The lift-off top of a cleanroom washing machine needs a rail that carries its removable sheet-metal roof covers and the edge of a filter tray, together about 10 kg. It spans 1,880 mm between two frame rails 40 mm high, to which it is welded, and its top must be flush with theirs. Measured from its middle, the covers and tray have 5.5 mm screw holes at −560, −66, 428, 530 and 880 mm, all on the rail's centre line; the tray's wall hangs 25 mm to one side of that line. Screws are undone from above at every filter change, and nobody can reach inside or below. Sixty are needed a year.

The rail has to span 1,880 mm, stay flush with 40 mm neighbours and take screws from above only. I saw it from 40 × 40 × 3 square tube in 304, which welds to the frame and needs no paint in a cleanroom. Half of the 40 mm width leaves 5 mm to the tray's wall.

Under 100 N spread along it, the tube sags by 5 × 100 × 1,880³/(384 × 193,000 × 95,000), about 0.5 mm, so the covers lie flat.

The five holes are tapped M5 straight into the upper wall. Its 3 mm give almost four turns of thread, enough for light covers, and no loose nut can drop inside the closed tube. Only the upper wall is drilled, so the lower one stays whole.

The part in CadQuery (millimetres):

```python
"""Roof rail."""

import cadquery as cq

WIDTH = 1980
SKIN = 10
IN_X = WIDTH / 2 - SKIN
LIGHT = (40, 40, 3)
HOOD_BAR = LIGHT[0]
HOOD_X = IN_X - HOOD_BAR / 2
ROOF_COVER_SCREW_XS = (-560, -66, 428)
GRILLE_SCREW_XS = (530, 880)


def box_tube(length, section):
    """Rectangular tube along x, about its middle."""
    width, height, wall = section
    bore = (
        cq.Workplane("XY")
        .box(length, width - 2 * wall, height - 2 * wall)
        .edges("|X")
        .fillet(wall)
    )
    return cq.Workplane("XY").box(length, width, height).edges("|X").fillet(2 * wall).cut(bore)


def along(places, across=0):
    return [(a, across) for a in places]


def make_roof_rail():
    # carries the roof covers and the prefilter tray
    width, height, wall = LIGHT
    return (
        box_tube(2 * HOOD_X - HOOD_BAR, LIGHT)
        .copyWorkplane(cq.Workplane("XY", origin=(0, 0, height / 2)))
        .pushPoints(along(ROOF_COVER_SCREW_XS + GRILLE_SCREW_XS))
        .hole(5, 2 * wall)
    )


result = make_roof_rail()
```
